- Last gear of the drive that swings a toy kitten's hind legs. When a child forces a leg, it must let go and take hold again.
- Datum: shaft axis; z = 0 at the face of the sleeve's flange that carries the gear.
- Sleeve on the shaft: seat 6.9 mm across above the flange. The flange is 12.8 mm across and 2 mm thick, below z = 0.
- On the flange stand six radial ridges 1 mm high, from 4.2 to 6.2 mm radius, 0.6 mm wide on top, with flanks 42° from the axis.
- A spring-loaded plate, 12 mm across, presses at z = 2.5 with 27 N, rising to 34 N. A cam on it lies on the same face, over 42° and out to 14.1 mm radius, so the face must be flat out to the tips.
- Driving pinion: acetal, 10 teeth, module 0.6, shifted by +0.3, at 14.58 mm, from z = -3.0 to 2.8. Ratio 3.8.
- Load: slips at 0.30 N m.
- Greased, 150°/s, 100,000 a year.

A ratio of 3.8 on 10 teeth gives 38 teeth, 24 mm across the tips. The gear doubles as half of the clutch, so it needs no separate ring.

Six grooves in its web take the ridges, 0.15 mm deeper so that the flanks carry and not the tops. As drawn, the grooves' flanks lie 40° from the axis against the ridges' 42°, so they bear at the grooves' mouths, with 0.05 mm free beside the ridges' tops; to bear over their whole height, the grooves' floors must narrow from 0.45 to 0.33 mm. Under overload the gear climbs 1 mm and turns to the next ridge. A recess 17.8 mm across and 2 mm deep takes the flange inside the gear's own thickness, which keeps the teeth 4.5 mm wide on a 2.5 mm web.

The worst moment is at the top of a ridge, when 3.8 mm of tooth is still in mesh: 0.30 N m / 11.4 mm = 26 N, about 30 MPa at the tooth root. Nylon bears that and its shocks, and wears well against an acetal pinion.

The 7.1 mm bore turns and slides on the seat. Everything opens along the axis, so a two-part mould does, gated in the recess, outside the flange.

CAD program (build123d, mm):

```python
"""Hip output gear. The flange's face, z = 0 in the brief, lies at z = -3.3 here (CLUTCH_Z)."""

from math import acos, cos, degrees, pi, radians, sin, tan
from build123d import *

BACKLASH = 0.1
HIP_MODULE = 0.6
OUTPUT_TEETH = 38
OUTPUT_Z = (-5.3, -0.8)
SEAT_D = 7
CLUTCH_Z, CLUTCH_R, CLUTCH_TEETH, CLUTCH_FLANK = -3.3, 6.4, 6, 42  # the flanks' angle is from the axis
LOW = (Align.CENTER, Align.CENTER, Align.MIN)
CUT = Mode.SUBTRACT


def polar(r, angle, about=(0, 0)):
    return about[0] + r * cos(radians(angle)), about[1] + r * sin(radians(angle))


def pin(at, start, end, d, mode=Mode.ADD):
    """A short peg, seat or pin hole, without draft."""
    with Locations((*at, min(start, end))):
        Cylinder(d / 2, abs(end - start), align=LOW, mode=mode)


def ridges(radii, ways, z, high, foot, land, mode=Mode.ADD):
    """Radial ridges on a face, or their grooves; foot and land are half widths."""
    with BuildPart() as ridge:
        with BuildSketch(Plane.YZ.offset(radii[0])):
            Polygon((-foot, 0), (foot, 0), (land, high), (-land, high), align=None)
        extrude(amount=radii[1] - radii[0])
    add([Location((0, 0, z), (0, 0, way)) * ridge.part for way in ways], mode=mode)


def teeth(module, count, start, end, shift=0):
    """Involute teeth of 20 degrees; one is centred on +x."""
    pitch, pressure = module * count / 2, radians(20)
    base, root, tip = pitch * cos(pressure), pitch + module * (shift - 1.25), pitch + module * (0.8 + shift if shift else 1)
    involute = lambda r: tan(acos(base / r)) - acos(base / r)
    half = lambda r: degrees((module * (pi / 2 + 2 * shift * tan(pressure)) - BACKLASH / 2) / (2 * pitch) + involute(pitch) - involute(max(r, base)))
    low = base if base > root + 0.05 else root
    with BuildSketch(Plane.XY.offset(start), mode=Mode.PRIVATE) as wheel:
        with BuildLine():
            for k in range(count):
                middle, step = 360 * k / count, 360 / count
                for way in (-1, 1):
                    ThreePointArc(*(polar(r, middle + way * half(r)) for r in (low, (low + tip) / 2, tip)))
                    if low > root:
                        Line(polar(root, middle + way * half(low)), polar(low, middle + way * half(low)))
                Line(polar(tip, middle - half(tip)), polar(tip, middle + half(tip)))
                Line(polar(root, middle + half(low)), polar(root, middle + step - half(low)))
        make_face()
    extrude(wheel.sketch, end - start)


def clutch_teeth(more, mode):
    """Ridges on the sleeve's flange; under overload the gear rides up on them, against the spring."""
    ways = [360 * k / CLUTCH_TEETH for k in range(CLUTCH_TEETH)]
    ridges((CLUTCH_R - 2.2 - more, CLUTCH_R - 0.2 + more), ways, CLUTCH_Z, 1 + more, 0.3 + tan(radians(CLUTCH_FLANK)), 0.3 - 0.5 * more, mode)


with BuildPart() as gear:
    teeth(HIP_MODULE, OUTPUT_TEETH, *OUTPUT_Z)
    pin((0, 0), OUTPUT_Z[0], CLUTCH_Z, HIP_MODULE * OUTPUT_TEETH - 5, CUT)
    pin((0, 0), *OUTPUT_Z, SEAT_D + 0.1, CUT)
    clutch_teeth(0.15, CUT)

result = gear.part
```
